Six thin switch leads on a motion platform meet in one box on its base, and a single cable leaves for the control cabinet.

Datum: the centre of the box's underside.

- Mounting: a steel pad, 200 x 74, tapped M4 at (±63, ±27).
- Circuit board: 72 x 46 x 1.6, M3 screws at (±31.5, ±18.5), some room below for solder.
- Seven M12 x 1.5 cable glands, thread 8 long, body 17.3 across. Two leads arrive from +x, two from -x and two from +y; the outlet leaves to +y, between those two.
- A flat lid closes the top with M4 screws at (±52, ±32), on a 3 mm sponge gasket that wants squeezing by a third.
- Outdoors, IP55. No screw may open a way in.
- 30 a year, with no mould or die.

Thirty boxes don't pay for a mould, so I mill each from a block of 6061, which also stands the weather.

The glands set the walls: 8 mm gives their threads full length. The body is 114 x 74 x 32 mm, with a room of 98 x 58. The glands stand at z = 17, in pairs 20 mm apart at the ends and 22 apart along the side, so their 17.3 mm bodies clear each other and the feet.

No screw passes through the seal or the room's floor. The floor runs on at both ends as 4 mm feet, 138 mm overall, and takes the mounting screws there. The lid's threads are blind and sit in the corners, where the room's R10 leaves metal. The board stands on four posts milled with the floor, 8 mm above it, with blind M3 threads.

A rebate 3.5 wide and 2 deep holds the sponge. The lid lands on the wall and squeezes it from 3 to 2 mm, no further.

The model, in FreeCAD:

```python
"""Junction box."""

import FreeCAD as App
import Part
from FreeCAD import Vector

PITCH = {3: 0.5, 4: 0.7, 5: 0.8, 6: 1, 8: 1.25, 10: 1.5, 12: 1.75}
CLEARANCE = {3: 3.4, 4: 4.5, 5: 5.5, 6: 6.6, 8: 9, 10: 11, 12: 13.5}
TAP_DRILL = {3: 2.5, 4: 3.3, 5: 4.2, 6: 5, 8: 6.8, 10: 8.5, 12: 10.2}


def four(x, y=None):
    """The corners of a centred rectangle, from its half sizes."""
    y = x if y is None else y
    return [(x, y), (-x, y), (-x, -y), (x, -y)]


BOX_L, BOX_W, BOX_H, BOX_R, BOX_FLOOR, BOX_WALL = 114, 74, 32, 6, 4, 8
ROOM_L, ROOM_W, ROOM_R = BOX_L - 2 * BOX_WALL, BOX_W - 2 * BOX_WALL, 10
BOX_FOOT_L = 138
BOARD_Z = 12
POST_D = 8
BOARD_SCREWS, LID_SCREWS, BOX_SCREWS = four(31.5, 18.5), four(52, 32), four(63, 27)  # no screw passes the gasket or the floor
BOARD_TAP = 7
LID_TAP = 10
REBATE_W = 3.5
REBATE_H = 2
GLAND_D, GLAND_Z, GLAND_END_Y, GLAND_SIDE_X = 12, 17, 10, 22
GLANDS = [((BOX_L / 2, -GLAND_END_Y), (1, 0)), ((BOX_L / 2, GLAND_END_Y), (1, 0)), ((GLAND_SIDE_X, BOX_W / 2), (0, 1)), ((-GLAND_SIDE_X, BOX_W / 2), (0, 1)),
          ((-BOX_L / 2, GLAND_END_Y), (-1, 0)), ((-BOX_L / 2, -GLAND_END_Y), (-1, 0)), ((0, BOX_W / 2), (0, 1))]


def drill(origin, diameter, depth, normal=Vector(0, 0, 1)):
    return Part.makeCylinder(diameter / 2, depth, origin, normal * -1)


def drill_depth(size, depth):
    """How deep the tap drill goes for a blind thread."""
    return depth + 3 * PITCH[size]


def blind_tap(origin, size, depth):
    return [drill(origin, size, depth),
            drill(origin, TAP_DRILL[size], drill_depth(size, depth))]


def rounded_block(length, width, radius, height, z=0):
    block = Part.makeBox(length, width, height, Vector(-length / 2, -width / 2, z))
    upright = [e for e in block.Edges if e.BoundBox.ZLength > height / 2]
    return block.makeFillet(radius, upright)


def room(wider, z=0):
    return rounded_block(ROOM_L + 2 * wider, ROOM_W + 2 * wider, ROOM_R + wider, BOX_H, z)


box = rounded_block(BOX_L, BOX_W, BOX_R, BOX_H)
box = box.fuse(rounded_block(BOX_FOOT_L, BOX_W, BOX_R, BOX_FLOOR)).removeSplitter()
for z, wider in ((BOX_FLOOR, 0), (BOX_H - REBATE_H, REBATE_W)):
    box = box.cut(room(wider, z))
posts = [Part.makeCylinder(POST_D / 2, BOARD_Z, Vector(x, y, 0)) for x, y in BOARD_SCREWS]
box = box.multiFuse(posts).removeSplitter()

holes = []
for x, y in BOARD_SCREWS:
    holes += blind_tap(Vector(x, y, BOARD_Z), 3, BOARD_TAP)
for x, y in LID_SCREWS:
    holes += blind_tap(Vector(x, y, BOX_H), 4, LID_TAP)
for x, y in BOX_SCREWS:
    holes.append(drill(Vector(x, y, BOX_FLOOR), CLEARANCE[4], BOX_FLOOR))
for at, way in GLANDS:
    holes.append(drill(Vector(*at, GLAND_Z), GLAND_D, BOX_WALL, Vector(*way, 0)))
for hole in holes:
    box = box.cut(hole)

result = box.removeSplitter()
Part.show(result)
```
